Design the spring that grips one copper wire in a lever connector; we need 15 million a year. Measure y back from the entry face and z up from the underside, in mm.

The wire, 0.5 to 2.3 thick, runs along y at z = 5.3. Press it up against a copper ridge at (10.57, 6.51), and hold it when it is pulled toward the entry with 50 N.

Anchor on a copper plate, y = 11.6 to 12.2. Its window is 3.4 wide, with a sill at z = 2.45. The floor is at z = 1.1. A wall at y = 2.6 can take forward load. The next spring is 4.8 away.

To open, two lever feet, 0.8 wide and 3.0 apart, press down either side of the wire. They turn about (7.7, 7.65) and end with 0.35 toe radii centred at (8.55, 4.15). There you must hold the lever open and clear the thickest wire.

Ambient is 85 °C.

A hairpin fits the low space under the wire. I use hard, tempered 301 stainless strip, 0.3 × 4.65 mm, blanked in a progressive die, wrapped on a multi-slide and stress relieved.

A 2.9 mm hook goes through the window and over the sill, while the full-width shoulders rest on the plate. The bow's inner radius is 1.2 mm, four thicknesses, so that hard strip can be bent.

The fixed leg is straight when free and bends to a 19.65 mm radius when open: 0.15 / 19.65 = 0.76% strain. A tapered cutout leaves it widest near the bow, where the moment is greatest, so it bends evenly.

The clamping leg forks. The middle tongue, 2.4 mm wide, lies shallow to the wire, so its sheared end digs in when the wire is pulled. That edge must not be tumbled.

Two wings, 0.75 mm wide, lie under the lever's feet. Each has a ramp and a crest; once past the crest, the foot is pushed further open.

CAD program (FreeCAD, mm):

```python
"""Clamp spring, drawn pressed open, not as it is formed.

Free, the fixed leg is straight and the bow turns 184 degrees, not 197; form it so, or it won't press on the wire.
Origin: the centre of the hook, with the fixed leg's chord along y. In the brief's datum this centre is at y = 11.6,
z = 1.41, and the fixed leg slopes 12 degrees down from the hook to the bow.
"""

import math

import FreeCAD as App
import Part
from FreeCAD import Vector

FIT = 0.05
LIP_W = 2.4
SLIT = 0.5
PUNCH_R = 0.25
SILL_W = LIP_W + 2 * SLIT
STRIP_T, STRIP_R = 0.3, 1.2
STRIP_W, TONGUE_W, WING_W, HOOK_W = 4.65, 2.4, 0.75, SILL_W - 2 * PUNCH_R
WING_SLIT = (STRIP_W - TONGUE_W) / 2 - WING_W
HOOK = ((-65, STRIP_R, 0.4),)
HAIRPIN = ((21, STRIP_R, 0.3), (-18, 19.5, 0.3), (-197, STRIP_R, 2.65))  # off the sill, fixed leg, bow and clamping leg
TONGUE = ((0, STRIP_R, 0.55), (30, STRIP_R, 2.85))  # a strut, whose sheared end faces a pulled wire and digs in
WING = ((50, STRIP_R, 0.3), (-80, STRIP_R, 0.3))  # ramp and crest for the lever's foot
CUTOUT = ((0.45, -6.4), (1.85, -0.9))  # half of it; so the fixed leg bends evenly, and takes its share from the bow
TILT = 12
BETWEEN_LEGS = STRIP_R + STRIP_T + FIT


def both_sides(*half):
    """The corners of a symmetric outline, from those of its right half."""
    return *half, *((-u, v) for u, v in reversed(half))


def beside(station, distance):
    """The point at a distance to the left of a station (y, z, heading in degrees)."""
    y, z, heading = station
    angle = math.radians(heading)
    return y - distance * math.sin(angle), z + distance * math.cos(angle)


def strip(start, runs, width, x=0):
    """A bent strip, centred on x, and the station at which it ends."""
    here, legs = start, []
    for bend, radius, straight in runs:
        if bend:
            r = math.copysign(radius + STRIP_T / 2, bend)
            centre = beside(here, r)
            middle, end = (
                (*beside((*centre, heading), -r), heading)
                for heading in (here[2] + bend / 2, here[2] + bend)
            )
            legs.append((here, middle, end))
            here = end
        y, z, heading = here
        angle = math.radians(heading)
        end = (y + straight * math.cos(angle), z + straight * math.sin(angle), heading)
        legs.append((here, None, end))
        here = end

    def corner(station, side):
        return Vector(x - width / 2, *beside(station, side))

    there = [(middle, end) for _, middle, end in legs]
    back = [(middle, begin) for begin, middle, _ in reversed(legs)]
    outline, last = [], corner(start, -STRIP_T / 2)
    for first, side, path in ((start, STRIP_T / 2, there), (here, -STRIP_T / 2, back)):
        point = corner(first, side)
        outline.append(Part.makeLine(last, point))
        last = point
        for middle, end in path:
            point = corner(end, side)
            if middle:
                outline.append(Part.Arc(last, corner(middle, side), point).toShape())
            else:
                outline.append(Part.makeLine(last, point))
            last = point
    return Part.Face(Part.Wire(outline)).extrude(Vector(width, 0, 0)), here


SHOULDER = beside((0, 0, -TILT), STRIP_R + STRIP_T / 2)

hairpin, fork = strip((*SHOULDER, 180 - TILT), HAIRPIN, STRIP_W)
hook, _ = strip((*SHOULDER, -TILT), HOOK, HOOK_W)
corners = [Vector(u, v, 0) for u, v in both_sides(*CUTOUT)]
cutout = Part.Face(Part.makePolygon(corners + corners[:1])).extrude(Vector(0, 0, BETWEEN_LEGS))
upright = [edge for edge in cutout.Edges if edge.BoundBox.ZLength > BETWEEN_LEGS / 2]
cutout = cutout.makeFillet(PUNCH_R, upright)

# tongue and wings leave the middle of the clamping leg's end
tongue, _ = strip(fork, TONGUE, TONGUE_W)
wings = [strip(fork, WING, WING_W, s * (STRIP_W - WING_W) / 2)[0] for s in (1, -1)]

# the slits between tongue and wings end round
fork_angle = math.radians(fork[2])
fork_normal = Vector(0, -math.sin(fork_angle), math.cos(fork_angle))
slit_ends = [
    Part.makeCylinder(
        WING_SLIT / 2,
        2 * STRIP_T,
        Vector(s * (TONGUE_W + WING_SLIT) / 2, *beside(fork, -STRIP_T)),
        fork_normal,
    )
    for s in (1, -1)
]

spring = hairpin.cut(cutout)
for slit_end in slit_ends:
    spring = spring.cut(slit_end)

result = spring.multiFuse([hook, tongue, *wings]).removeSplitter()
Part.show(result)
```
